Please design the lower half of the press's force frame, 40 a year. Heights from the base's top, x and y from the turret's axis.

- **Base:** M16 screws at x ±256, y ±110, and 12 mm dowels at (-260, -146) and (260, 146). Its top is open within x ±240, y ±312, where the rollers dip in by 2.35, and by 5.2 when set lowest.
- **Columns:** four at x ±220, y ±290, shoulders at 325, with 40 mm pilots and M36 ends. Each pulls up with 40 kN. The deck lies there too.
- **Rollers:** two, 260 across and 32 wide, at y ±260, axes at 127.65. They are fitted from below, rise through the top and press down with 80 kN each. Bushes: 41 and 75 across.
- **Turret:** a 170 mm thrust bearing, underside at 245, round an 80 mm shaft. It runs in grease, fed from a nipple within reach from the right.
- **Cams, feeder pillars:** a level face at 225. M30 × 1.5 loading plugs screw in from below at (-256, 45) and (256, -45).
- **Fill drives:** hung under that face at (-292, 212) and (292, -212), screwed 53 further out.
- **Thickness drives:** on the end walls, 94 high, at x ±171.

The load pulses with every punch.

The rollers push down and the columns pull up, so this piece bends at every punch.

The shape needs deep walls, bosses and a plate in one piece, and the load pulses in tension. That calls for ductile iron. At 40 a year it is cast round a foam pattern cut for each piece, then machined on its working faces.

- **Cross walls:** each roller runs between two walls, 13 and 20 mm thick and 205 mm deep. 40 kN × 220 mm = 8.8 kN m over 33 × 205² / 6 = 231,000 mm³ gives 38 MPa, without counting the top plate.
- **Bosses:** 110 mm across, they give the bushes their length beside the rollers.
- **Top plate:** 20 mm thick, slotted 250 × 40 mm for each roller. Two ears carry the fill drives.
- **Sockets:** 80 mm posts bring the columns' joints up to the deck.
- **Foot lugs:** outside the side walls, where M16 screws can be reached.
- **Bearing's grease:** a 6 mm way, 213 up, runs in from the nipple on the plate's right edge, and a 4 mm feed rises from it into the bearing's trough. The hollow under the bearing ends at 205, which leaves 5 mm of iron under the way. If it reached up to 230, the way would open into it and no grease would reach the bearing. Nipple, way and feed lie at y 30, 6 mm clear of the nearest hole. At y -30 the way would cut 3 mm into the loading plug's hole at (256, -45).

CAD program (build123d, mm):

```python
"""Body. Heights run from the floor: the base's top is at 710."""

import math
from build123d import *

ADD = Mode.ADD
CUT = Mode.SUBTRACT
UP = (0, 0, 1)
FRONT = (0, -1, 0)
LEFT = (-1, 0, 0)
RIGHT = (1, 0, 0)
HERE, BOTH = [Location()], [Rot(0, 0, 0), Rot(0, 0, 180)]


def sin(angle):
    return math.sin(math.radians(angle))


def cos(angle):
    return math.cos(math.radians(angle))


def polar(r, angle):
    """The point at that radius and track angle."""
    return -r * sin(angle), -r * cos(angle)


def facing(point, way, across=None):
    """A place whose z points that way."""
    return Plane(origin=point, x_dir=across, z_dir=way).location


def corners(x, y):
    return [(-x, -y), (x, -y), (x, y), (-x, y)]


def level(points, z, way=UP):
    return [facing((x, y, z), way, RIGHT) for x, y in points]


def each(*patterns):
    """Every place of the last pattern at every place of those before it."""
    return [a * b for a in patterns[0] for b in each(*patterns[1:])] if patterns[1:] else list(patterns[0])


def raised(places, by):
    return each(places, [Pos(0, 0, by)])


PLATE = 3.04
DECK_Z = 1038
UNDER_DECK = DECK_Z - PLATE
PITCH_R = 260
PUNCH_L = 133.35
ENTRY = 6
THICKNESS = 4
TABLE_Z = 1111
HUB_Z = 985
UPPER_HEAD_Z = TABLE_Z - ENTRY + PUNCH_L
LEDGE_FOOT = (112, 122)
TRACK_SCREWS = [polar(232, a) for a in (32, 66, 94)]
RAIL_SCREWS = [polar(r, 158) for r in (216, 314)] + [polar(232, sum(LEDGE_FOOT) / 2)]
FILL_CAM_SCREWS = [polar(301, a) for a in (54, 78)]
CAM_DOWEL = 6
FILL_CAM_DOWELS = [polar(301, a) for a in (58, 82)]
RAIL_DOWELS = [polar(232, 120.5), polar(240, 163)]
PLUG_AT = polar(PITCH_R, 100)
ROLLER_D = 260
OVERLOAD_THROW, OVERLOAD = 7, 36  # the upper rollers' cranks; this piece holds only the lower rollers
UPPER_CRANK = (OVERLOAD_THROW * cos(OVERLOAD), OVERLOAD_THROW * sin(OVERLOAD))
UPPER_AXIS_Z = UPPER_HEAD_Z + ROLLER_D / 2 + UPPER_CRANK[1]
LOWER_AXIS_Z = TABLE_Z - ENTRY - THICKNESS - PUNCH_L - ROLLER_D / 2
UPPER_AXES, LOWER_AXES = (each(BOTH, [facing((0, 0, z), FRONT, LEFT)]) for z in (UPPER_AXIS_Z, LOWER_AXIS_Z))
BOX_IN, BOX_OUT, CHEEK = 201, 332, 28  # roller boxes: their two faces, and the bosses' distance from the pitch circle
INNER_BUSH, OUTER_BUSH = (35, 41, 30), (65, 75, 40)  # the lower eccentrics' bushes: bore, outside, length
GREASE_WAY = 6
NIPPLE_DEEP = 13
BASE_TOP = 710
BODY_TOP = 935
BODY_PLATE = 20
BODY_FOOT = 22
TOWER_X = 280
BODY_SCREWS = corners(256, 110)
BODY_DOWELS = corners(260, 146)[::2]
DRILL_WAY_D = 20
BLEND = 4
SPOT_FACE = 2
BODY_X, PLATE_HALF, UNDER_PLATE, LUG_FROM, LUG_TO, THRUST_Z, THRUST_TOP = 228, 330, BODY_TOP - BODY_PLATE, 80, 165, HUB_Z - 30, HUB_Z - 1
BOSS_Z, RIB_Z, SOCKET_Z, THRUST_BOSS_D, OIL_TRAY_D = 865, 872, 860, 200, 380  # under the body's plate: bosses, cross rib and the columns' sockets
PLUG_SEAT_D, PLUG_SEAT_Z = 42, UNDER_PLATE + SPOT_FACE  # the spot face that sets the loading plug level with the track
THRUST_SEAT_D = 170.5
TROUGH_LIP = (98, 114)
TROUGH_TOP = HUB_Z - 13
TROUGH_WEB_Z = UNDER_PLATE  # the hollow under the bearing ends here, 5 below the grease way
THRUST_NIPPLE, THRUST_FEED = facing((PLATE_HALF, 30, UNDER_PLATE + 8), RIGHT), (54, 30)  # the bearing's grease nipple on the plate's right edge, and where its way turns up
PLATE_EDGE = [(-268, -BOX_OUT), (-268, -230, 20), (-PLATE_HALF, -160, 20), (-PLATE_HALF, 165, 10), (-364, 165), (-364, 259), (-268, 259, 10), (-268, BOX_OUT)]
SLOT_X, SLOT_Y, SEAT_PAD_D, PILOT_DEEP = 125, 20, 110, 14  # the rollers' slots in the body, the bosses beside the rollers, the columns' pilots
COLUMNS = corners(220, 290)
COLUMN_PILOT = 40
DECK_SCREWS = [(x + dx, y) for x, y in COLUMNS for dx in (-43, 43)]
FRAME_WALL = 14
COLUMN_STUD = (36, 4)
RISER_D, RISER_Z = 16, 885  # cables and oil rise inside the columns
RISER_PORT_D, RISER_PORT_L, RISER_PORTS = 36, 57, [facing((x + 45, y, RISER_Z), RIGHT) for x, y in COLUMNS[1:3]]
SHIM = 0.3
HANDWHEEL_Z = 804
FILL_X = 340
THICK_X = 171
SMALL_MODULE = 3
SMALL_PITCH_D = 36
FILL_TEETH = 20
THICK_TEETH = 50
JACK = (-FILL_X + (SMALL_PITCH_D + SMALL_MODULE * FILL_TEETH) / 2, 212)
JACK_GUIDE = (-236, 171)
JACK_BORE = 25
JACK_GUIDE_D = 16.03
FILL_BRACKET_SCREWS = [(-345, JACK[1] + dy) for dy in (-24, 24)]
BEVEL = 56
STOP_PIN_R = 52
STOP_PIN_SEAT = 15.96
STOP_PIN_DEEP = 20
THICK_Y = BOX_OUT + BEVEL / 2
THICK_CENTRES = (SMALL_PITCH_D + SMALL_MODULE * THICK_TEETH) / 2
THICK_REACH = math.sqrt(THICK_X ** 2 + (LOWER_AXIS_Z - HANDWHEEL_Z) ** 2 - THICK_CENTRES ** 2)
THICK_TILT = math.degrees(math.atan2(THICK_CENTRES, THICK_REACH) - math.atan2(LOWER_AXIS_Z - HANDWHEEL_Z, THICK_X))
BEVELS = each(BOTH, [facing((THICK_X, -THICK_Y, HANDWHEEL_Z), (-cos(THICK_TILT), 0, -sin(THICK_TILT)), (-sin(THICK_TILT), 0, cos(THICK_TILT)))])
BEVEL_SCREWS = [facing((x, BEVEL / 2, z), FRONT) for x, z in corners(21, 21)]
WORM_BRACKET_SCREWS = [facing((x, BEVEL / 2, z), FRONT) for x, z in corners(15, 46)]
PILLAR_SITES = [(344, 65.5), (328, 116), (328, 132)]
PILLARS = [polar(*site) for site in PILLAR_SITES]


def outline(plane, points):
    """A closed sketch through points (u, v), or (u, v, radius) where the corner is rounded."""
    with BuildSketch(plane) as sketch:
        with BuildLine():
            Polyline(*[p[:2] for p in points], close=True)
        make_face()
        for u, v, r in (p for p in points if len(p) == 3):
            fillet(sketch.vertices().sort_by_distance((u, v, 0))[0], r)
    return sketch.sketch


def rounded(u0, u1, v0, v1, r):
    return [(u0, v0, r), (u1, v0, r), (u1, v1, r), (u0, v1, r)]


def prism(points, start, end, mode=ADD, plane=Plane.XY):
    extrude(outline(plane.offset(start), points), end - start, dir=plane.z_dir, mode=mode)


def block(x0, x1, y0, y1, z0, z1, mode=ADD):
    with Locations(((x0 + x1) / 2, (y0 + y1) / 2, (z0 + z1) / 2)):
        Box(abs(x1 - x0), abs(y1 - y0), abs(z1 - z0), mode=mode)


def boss(d, z0, z1, at=HERE, mode=ADD):
    """A cylinder from z0 to z1 at each point or place."""
    with Locations(*at), Locations((0, 0, (z0 + z1) / 2)):
        Cylinder(d / 2, abs(z1 - z0), mode=mode)


def bore(d, z0, z1, at=HERE):
    boss(d, z0, z1, at, CUT)


def lead_in(d, mouths):
    """A 1 mm chamfer on bores that open at these places."""
    with Locations(*mouths):
        Cone(d / 2 - 1, d / 2 + 1, 2, align=(Align.CENTER, Align.CENTER, Align.MAX), mode=CUT)


def blend(casting, radius=BLEND, where=lambda edge: True):
    """Fillets the sharp inside corners."""
    sides = {}
    for face in casting.faces():
        for edge in face.edges():
            sides.setdefault(edge, []).append(face)

    def hollow(edge):
        point = edge @ 0.4
        a, b = (face.normal_at(point) for face in sides[edge])
        return a.dot(b) < 0.97 and casting.part.is_inside(point + (a - b) * 0.2)

    fillet([edge for edge in sides if len(sides[edge]) == 2 and where(edge) and hollow(edge)], radius)


def turned(profile, mode=ADD):
    """A profile (r, z) revolved about z."""
    revolve(outline(Plane.XZ, profile), Axis.Z, mode=mode)


def roller_boxes(z0, z1, axes, half):
    """The two roller pockets, with bosses for the eccentrics."""
    for s in (-1, 1):
        prism(rounded(-half, half, s * (BOX_IN + 18), s * (BOX_OUT - 20), 12), z0, z1, CUT)
    boss(SEAT_PAD_D, BOX_IN, PITCH_R - CHEEK, axes)
    boss(SEAT_PAD_D, PITCH_R + CHEEK, BOX_OUT - 5, axes)


def eccentric_seats(axes, inner, outer):
    bore(inner[1], BOX_IN, PITCH_R, axes)
    bore(outer[1], PITCH_R, BOX_OUT, axes)
    lead_in(outer[1], raised(axes, BOX_OUT))


def body_casting():
    inside = BODY_X - FRAME_WALL
    with BuildPart() as p:
        block(-BODY_X, BODY_X, -BOX_OUT, BOX_OUT, BASE_TOP, BODY_TOP)
        prism(PLATE_EDGE + [(-x, -y, *r) for x, y, *r in PLATE_EDGE], UNDER_PLATE, BODY_TOP)
        for s in (-1, 1):
            prism(rounded(-TOWER_X, TOWER_X, s * LUG_FROM, s * LUG_TO, 10), BASE_TOP, BASE_TOP + BODY_FOOT - SPOT_FACE)
        prism(rounded(-inside, inside, -BOX_IN - 5, BOX_IN + 5, 15), BASE_TOP, UNDER_PLATE, CUT)
        roller_boxes(BASE_TOP, UNDER_PLATE, LOWER_AXES, inside)
        block(-inside, inside, -6, 6, RIB_Z, UNDER_PLATE)
        bore(OIL_TRAY_D, BODY_TOP - 5, BODY_TOP)
        boss(THRUST_BOSS_D, BOSS_Z, THRUST_TOP)
        blend(p)
        bore(128, BODY_TOP - 3, BODY_TOP, COLUMNS)
        for x, y in COLUMNS:
            post = [(0, SOCKET_Z), (40, SOCKET_Z, 8), (40, BODY_TOP - 8), (42, BODY_TOP - 8), (42, BODY_TOP - 3), (40, BODY_TOP + 4), (40, UNDER_DECK - 34), (52, UNDER_DECK - 22), (52, UNDER_DECK), (0, UNDER_DECK)]
            revolve(outline(Plane((x, y, 0), (x, 0, 0), (0, -x, 0)), post), Axis((x, y, 0), UP))
        boss(40, BOSS_Z, UNDER_PLATE, each(BOTH, [Pos(*JACK_GUIDE)]))
        boss(36, BASE_TOP, BASE_TOP + BODY_FOOT, BODY_SCREWS)
        turned([(0, BOSS_Z), (76, BOSS_Z), (76, TROUGH_WEB_Z, 10), (TROUGH_LIP[0] / 2, TROUGH_WEB_Z), (TROUGH_LIP[0] / 2, HUB_Z), (0, HUB_Z)], CUT)
    return p.part


def grease_trough():
    lip, seat, floor = TROUGH_LIP[1] / 2, THRUST_SEAT_D / 2, THRUST_Z - SHIM
    return [(0, TROUGH_TOP), (lip, TROUGH_TOP), (lip, floor), (seat, floor), (seat, THRUST_TOP - 1), (seat + 2, THRUST_TOP + 1), (0, THRUST_TOP + 1)]


with BuildPart() as p:
    add(body_casting())
    eccentric_seats(LOWER_AXES, INNER_BUSH, OUTER_BUSH)
    for s in (-1, 1):
        prism(rounded(-SLOT_X, SLOT_X, s * (PITCH_R - SLOT_Y), s * (PITCH_R + SLOT_Y), 10), UNDER_PLATE, BODY_TOP, CUT)
    bore(17.5, BASE_TOP, BASE_TOP + BODY_FOOT, BODY_SCREWS)
    bore(12, BASE_TOP, BASE_TOP + BODY_FOOT, BODY_DOWELS)
    bore(DRILL_WAY_D, UNDER_PLATE, BODY_TOP, BODY_DOWELS)
    turned(grease_trough(), CUT)  # thrust bearing 51126
    bore(GREASE_WAY, THRUST_FEED[0] - 4 - PLATE_HALF, 0, [THRUST_NIPPLE])
    bore(10, -NIPPLE_DEEP, 0, [THRUST_NIPPLE])  # M10 x 1
    bore(4, THRUST_NIPPLE.position.Z, THRUST_Z, [THRUST_FEED])
    bore(PLUG_SEAT_D, UNDER_PLATE, PLUG_SEAT_Z, each(BOTH, [Pos(*PLUG_AT)]))
    bore(COLUMN_PILOT, UNDER_DECK - PILOT_DEEP, UNDER_DECK, COLUMNS)
    lead_in(COLUMN_PILOT, level(COLUMNS, UNDER_DECK))
    bore(COLUMN_STUD[0], UNDER_DECK - 68, UNDER_DECK, COLUMNS)  # these threads also take the lifting eyes
    bore(RISER_D, RISER_Z, UNDER_DECK, COLUMNS[1:3])
    bore(RISER_PORT_D, -RISER_PORT_L, 0, RISER_PORTS)
    bore(6, UNDER_DECK - 15, UNDER_DECK, DECK_SCREWS)
    bore(JACK_GUIDE_D, BOSS_Z, BODY_TOP, each(BOTH, [Pos(*JACK_GUIDE)]))
    for d, points in ((8, TRACK_SCREWS + RAIL_SCREWS + FILL_CAM_SCREWS), (12, PILLARS), (JACK_BORE, [JACK]), (11, FILL_BRACKET_SCREWS), (30, [PLUG_AT]),
                      (CAM_DOWEL, FILL_CAM_DOWELS + RAIL_DOWELS)):
        bore(d, UNDER_PLATE - BLEND, BODY_TOP, each(BOTH, level(points, 0)))
    bore(20, -BOX_OUT, BOX_OUT, [facing((-THICK_X, 0, HANDWHEEL_Z), FRONT)])
    bore(6, -16, 0, each(BEVELS, BEVEL_SCREWS))
    bore(8, -16, 0, each(raised(BEVELS, THICK_REACH), WORM_BRACKET_SCREWS))
    bore(STOP_PIN_SEAT, BOX_OUT - STOP_PIN_DEEP - 1, BOX_OUT, each(LOWER_AXES, [Pos(0, -STOP_PIN_R)]))

result = p.part
```
